A steel service door, 900 mm wide, 881 mm high and 1.52 mm thick, is too limp by itself. Two level members behind it, one at each hinge, have to stiffen it; please design that member.

Measure forward from the hinge pins. The hinge's weld-on steel plate ends at 36 mm, and the member must take up its load there. Two uprights, each 19 mm wide, butt against it with their middles at 91.5 and 791.5 mm. One member of each door also carries the stud of a stay wire, at 400 mm. Stay within 40 mm of the door's back.

Someone may lean on the middle of the shut door with 200 N, which the two members share. It is used indoors. We build 400 a year.

Half of the 200 N falls on each member. Over the door's 900 mm that is 100 × 900 / 4 = 22.5 N m. Square tube of 19.05 × 1.5 mm has a section modulus of 572 mm³, so the stress is 39 MPa, far below the 235 MPa of S235. The tube takes up half of the 40 mm allowed, and its flat sides suit the welds to door, uprights and stud.

The length follows from its ends: from the hinge plate at 36 mm to the far side of the front upright at 801 mm, which makes 765 mm. The load from the hinge thus runs straight into the frame and not through the thin sheet.

Both ends are sawn square. A 4 mm vent, 45 mm from one end, faces away from the door.

CAD program (build123d, mm):

```python
"""Lower door rail. z runs from its front end, 801 mm from the hinge pins, back to the hinge plate; the door lies on its +x side."""

import math
from types import SimpleNamespace
from build123d import *

SHEET = 1.52  # 16 gauge skins
TUBE, TUBE_WALL = 38.1, 2  # square frame tube
VENT, VENT_FROM_END = 4, 45  # weld vent in each tube
CLEAR = {2: 2.4, 2.5: 2.9, 3: 3.4, 4: 4.5, 5: 5.5, 6: 6.6, 8: 9}
COUNTERBORE = {2.5: 5.2, 3: 6.5, 5: 10, 6: 11, 8: 14}
TAPPING_PILOT = 3.3
SKIRT_Z = 85
SILL_Z = 1170
CASTER_PLATE = (86, 130, 12.7)
FLOOR_Z = SKIRT_Z + CASTER_PLATE[2] + TUBE
WORKTOP_Z = SILL_Z - SHEET
SHELF_Z = WORKTOP_Z - TUBE
LOWER_DOOR = SimpleNamespace(front=254, low=122, high=1003, post=(FLOOR_Z, SHELF_Z - TUBE))
HINGE_Y = 1145.5
HINGE_LEAF, DOOR_TUBE, DOOR_TUBE_WALL, STIFFENER_FROM_EDGE = 36, 19.05, 1.5, 100  # the frame behind each leaf
CUT = Mode.SUBTRACT
ON_BASE = (Align.CENTER, Align.CENTER, Align.MIN)
CENTRE = [(0, 0)]


def rod(d, z0, z1, at=CENTRE, on=Plane.XY, mode=Mode.ADD):
    """Cylinders between two levels of a plane, in the part being built."""
    with Locations(*[on.location * Pos(x, y, min(z0, z1)) for x, y in at]):
        Cylinder(d / 2, abs(z1 - z0), align=ON_BASE, mode=mode)


def bore(d, z0, z1, at=CENTRE, on=Plane.XY):
    rod(d, z0, z1, at, on, CUT)


def outline(points, on=Plane.XY):
    """A polygon; a third number rounds that corner."""
    with BuildSketch(on) as sketch:
        corners = [p[:2] for p in points]
        turning = sum(a[0] * b[1] - a[1] * b[0] for a, b in zip(corners, corners[1:] + corners[:1]))
        Polygon(*(corners if turning > 0 else corners[::-1]), align=None)
        for x, y, r in (p for p in points if len(p) > 2 and p[2]):
            fillet(sketch.vertices().sort_by_distance((x, y, 0))[0], r)
    return sketch.sketch


def prism(points, z0, z1, on=Plane.XY, mode=Mode.ADD):
    extrude(outline(points, on.offset(min(z0, z1))), abs(z1 - z0), dir=on.z_dir, mode=mode)


def block(xs, ys, zs, r=0, on=Plane.XY, mode=Mode.ADD):
    """A box between two values on each axis, with its upright edges rounded."""
    prism([(xs[0], ys[0], r), (xs[1], ys[0], r), (xs[1], ys[1], r), (xs[0], ys[1], r)], *zs, on, mode)


def span(size, middle=0):
    return middle - size / 2, middle + size / 2


FRONT = Plane.XZ  # x, then z along the tube; its normal points to -y
SIDE = Plane.YZ  # y, then z along the tube; its normal points to +x


def frame_tube(length, pilots=(), mitre=0, bolts=(), size=TUBE, wall=TUBE_WALL):
    with BuildPart() as tube:
        block(span(size), span(size), (0, length))
        block(span(size - 2 * wall), span(size - 2 * wall), (0, length), mode=CUT)
        if mitre:
            short = length - TUBE * math.tan(math.radians(mitre))
            prism([(-TUBE / 2, length), (TUBE / 2, short), (TUBE / 2, length)], -TUBE, TUBE, FRONT, CUT)
        bore(VENT, 0, -TUBE, [(0, VENT_FROM_END)], SIDE)
        if pilots:
            bore(TAPPING_PILOT, 0, -TUBE, pilots, FRONT)
        if bolts:
            bore(CLEAR[5], 0, TUBE, bolts, SIDE)
            bore(COUNTERBORE[5], 0, -TUBE, bolts, SIDE)  # lets the head pass the near wall
    return tube.part


def rail_start(door):
    return door.front + STIFFENER_FROM_EDGE - DOOR_TUBE / 2


length = HINGE_Y - HINGE_LEAF - rail_start(LOWER_DOOR)

result = frame_tube(length, size=DOOR_TUBE, wall=DOOR_TUBE_WALL)
```
